On the layshaft of a small oil-bath gearbox, something must keep a gear wheel and a ball bearing 8 mm apart. The shaft there is a 20 mm journal. The wheel has a 24 mm bore with a 0.5 mm chamfer and an 8 mm keyway, and its end face stands 0.5 mm beyond the shaft's larger seat. The bearing is a 6204, whose inner ring is about 28.6 mm across at its face, while the outer ring stands still. When the bearing is pressed on, up to 4 kN passes through to the wheel. All three parts turn together. Sixty gearboxes are built each year.

A plain sleeve does it, and its outside diameter is the one real choice. The wheel's face only begins at 25 mm, beyond its chamfer, and the bearing's inner ring ends at 28.6. I take 28 mm, which bears on the wheel and can't rub on the standing ring.

With 0.3 mm chamfers, a ring from 25 to 27.4 mm touches the wheel, about 89 mm² without the keyway's gap. The pressing force of 4 kN gives 45 MPa there, which free-cutting steel takes without hardening. Larger chamfers would eat into that narrow band.

The bore is 20.2 mm, so the sleeve slides over the journal by hand. It is 8 mm long, and since the wheel stands proud of its seat, the sleeve bears on the wheel and not on the shaft's step. It is turned and bored from bar, then blackened.

CAD program (build123d, mm):

```python
"""Lay spacer."""

import math
from build123d import *

case_x = 58
case_thick = 98
lay_bearing = (20, 47, 14)
lay_wheel_x = (128, 148)
case_face = case_x + case_thick


def outline(corners):
    """A polygon of (x, y) or (x, y, radius) corners."""
    with BuildSketch() as sketch:
        Polygon(*[corner[:2] for corner in corners], align=None)
        for x, y, *radius in corners:
            if radius:
                fillet(sketch.vertices().sort_by_distance((x, y, 0))[0], radius[0])
    return sketch.sketch


def chamfered(profile):
    """The corners of a turned profile, with each (r, z, chamfer) broken at 45 degrees."""
    points = []
    for before, (r, z, *size), after in zip(profile[-1:] + profile[:-1], profile, profile[1:] + profile[:1]):
        for other in (before, after) if size else ():
            share = size[0] / math.dist((r, z), other[:2])
            points.append((r + (other[0] - r) * share, z + (other[1] - z) * share))
        if not size:
            points.append((r, z))
    return points


def half_section(profile):
    return Plane.XZ * outline(chamfered(profile))


def sleeve(bore, outside, long, edge=0.5):
    return [(bore / 2, 0, edge), (outside / 2, 0, edge), (outside / 2, long, edge), (bore / 2, long, edge)]


lay_spacer_profile = sleeve(lay_bearing[0] + 0.2, 28, case_face - lay_wheel_x[1], 0.3)

with BuildPart() as spacer:
    revolve(half_section(lay_spacer_profile), Axis.Z)

result = spacer.part
```
